- Carries the electrical devices in a control cabinet and goes in with them already mounted and wired.
- Datum: the middle of four M5 studs on the cabinet's back, 520 mm apart across and 440 mm in height. Spacers on the studs hold the plate 17 mm off the back, which leaves room for the ends of the device screws.
- A DIN rail 530 mm long lies 140 mm above the datum; its two M4 screws are 257 mm to each side.
- Below it hang four servo drives at -40, 40, 120 and 200 mm, and a mains filter at -170 mm. Each has two M4 screws, 88 mm above and below a line 110 mm under the datum.
- The devices weigh about 8 kg in all and need a common earth through their feet.
- A cable opening 70 mm across has its middle 330 mm to the right of the datum and must stay clear.
- Only the front can be reached once it is in. 12 a year.

The devices earth through their feet, so the plate must be bare metal that doesn't rust. Galvanised steel sheet gives that without any further coat.

It is laser-cut flat to 560 × 480 mm, which leaves 20 mm round the studs. Its right edge lies 280 mm from the middle, and the cable opening begins at 295 mm.

As nobody can hold a nut behind it, all twelve device screws go into threads in the plate itself. The sheet is 2.5 mm thick, so an M4 thread of 0.7 mm pitch has about three and a half turns: enough for devices that share 8 kg among them. These small holes are drilled and tapped after cutting.

The four stud holes are 6 mm, half a millimetre free round each M5 stud, so the loaded plate goes on without a struggle.

The model, in CadQuery:

```python
"""Backplate."""

import cadquery as cq


def grid(us, vs):
    return [(u, v) for u in us for v in vs]


def both(value, middle=0):
    return (middle - value, middle + value)


def shifted(points, by):
    return [(x + by[0], y + by[1]) for x, y in points]


BACKPLATE_SIZE = (560, 480)
BACKPLATE_T = 2.5
BACKPLATE_STUDS = grid(both(260), both(220))
DIN_AT = (0, 140)
DIN_SCREWS = both(257)
DRIVE_PLACES, DRIVE_SCREWS, MAINS_FILTER_AT = grid((-40, 40, 120, 200), [-110]), grid([0], both(88)), (-170, -110)

DIN_TAPS = grid([DIN_AT[0] + x for x in DIN_SCREWS], [DIN_AT[1]])
DRIVE_TAPS = [p for place in DRIVE_PLACES + [MAINS_FILTER_AT] for p in shifted(DRIVE_SCREWS, place)]
BACKPLATE_TAPS = DIN_TAPS + DRIVE_TAPS

plate = (
    cq.Workplane("XY")
    .box(*BACKPLATE_SIZE, BACKPLATE_T, centered=(True, True, False))
    .edges("|Z")
    .fillet(4)
    .faces(">Z")
    .workplane(origin=(0, 0, BACKPLATE_T))
    .pushPoints(BACKPLATE_STUDS)
    .hole(6)
    .faces(">Z")
    .workplane(origin=(0, 0, BACKPLATE_T))
    .pushPoints(BACKPLATE_TAPS)
    .hole(4)
)

result = plate
```
